The inside face of a freezer door needs a cover over its foam. It sees down to -80 °C, is warmed for defrosting, and is washed and wiped with 70% ethanol. Impacts from racks must not crack it.

It sits in a plastic frame with a groove all round. The frame's clear opening is 622 x 1,316 mm; the groove measures 659 x 1,353 mm from bottom to bottom and is 2.3 mm wide. From the door's centre, a 26 mm sleeve for a pressure valve passes through at 272 mm towards the latch and 12 mm up. The cover may be bonded to that sleeve, but foam is shot behind it, and it must not buckle or pull out of the groove as it cools. It is built in at 20 °C. We make 1,500 doors a year.

Shrinkage rules this part. Polycarbonate stays tough at -80 °C, but over 1,348 mm it shortens by 1,348 × 65e-6 × 100 = 8.8 mm. So the sheet must float.

I make it 654 x 1,348 mm, which leaves 2.5 mm to the groove's bottom on every side for warm days and tucks 16 mm under the frame. It is fixed only at the valve's sleeve, near mid-height, so neither end moves more than about 4.5 mm. More than 11 mm stays in the groove. A film behind it keeps the foam from bonding.

The thickness is 2 mm, free to slide in the 2.3 mm groove. It is flat and routed, with one 26.2 mm hole for the sleeve; the outer edges are hidden in the groove, but the hole's edge is not. A laser would char polycarbonate and leave stress along the cut, where ethanol can start cracks. A formed panel would need a tool and gain nothing here. Ethanol on polycarbonate under stress should be tested, which is another reason to leave the sheet loose.

CAD program (build123d, mm):

```python
"""Door panel. Fixed only at the valve; a film keeps the foam off it, so that it is free to shrink 9 in the cold."""

from build123d import *

FRONT = (0, -1, 0)
CUT = Mode.SUBTRACT
WIDTH = 826
DEPTH = 850
BODY_H = 1520
CD = 660
PORT_D = 28
SLEEVE_D = 32
DOOR_IN = -14
DOOR_OUT = -118
BREAKER_T = 2.5
PANEL_T = 2
PANEL_EDGE = 86
GROOVE_BACK = 8.5
PANEL_Y = DOOR_IN - GROOVE_BACK
VALVE = (-272, 12)
VALVE_D = 22
SENSOR_D = 10
SENSOR_L = DOOR_IN - BREAKER_T - DOOR_OUT
SLEEVES = {  # bore, outside and length; foamed in, so that what they hold can be changed
    "Port sleeve": (PORT_D, SLEEVE_D, DEPTH - CD), "Valve sleeve": (VALVE_D, VALVE_D + 4, PANEL_Y - DOOR_OUT),
    "Sensor sleeve": (SENSOR_D, SENSOR_D + 2, SENSOR_L), "Socket sleeve": (PORT_D, SLEEVE_D, 25)}
VALVE_HOLE, SENSOR_HOLE = (SLEEVES[name][1] + 0.2 for name in ("Valve sleeve", "Sensor sleeve"))


def facing(point, way):
    return Plane(point, z_dir=way).location


def block(xs, ys, zs, mode=Mode.ADD):
    with Locations((sum(xs) / 2, sum(ys) / 2, sum(zs) / 2)):
        Box(*(abs(b - a) for a, b in (xs, ys, zs)), mode=mode)


def about(middle, size):
    return middle - size / 2, middle + size / 2


def rods(d, points, way, length, mode=Mode.ADD):
    with Locations(*[facing(p, way) for p in points]):
        Cylinder(d / 2, length, align=(Align.CENTER, Align.CENTER, Align.MIN), mode=mode)


def holes(d, points, way, depth=6):
    rods(d, points, way, depth, CUT)


with BuildPart() as panel:
    block(about(0, WIDTH - 2 * PANEL_EDGE), (PANEL_Y - PANEL_T, PANEL_Y), about(0, BODY_H - 2 * PANEL_EDGE))
    holes(VALVE_HOLE, [(VALVE[0], PANEL_Y, VALVE[1])], FRONT)

result = panel.part
```
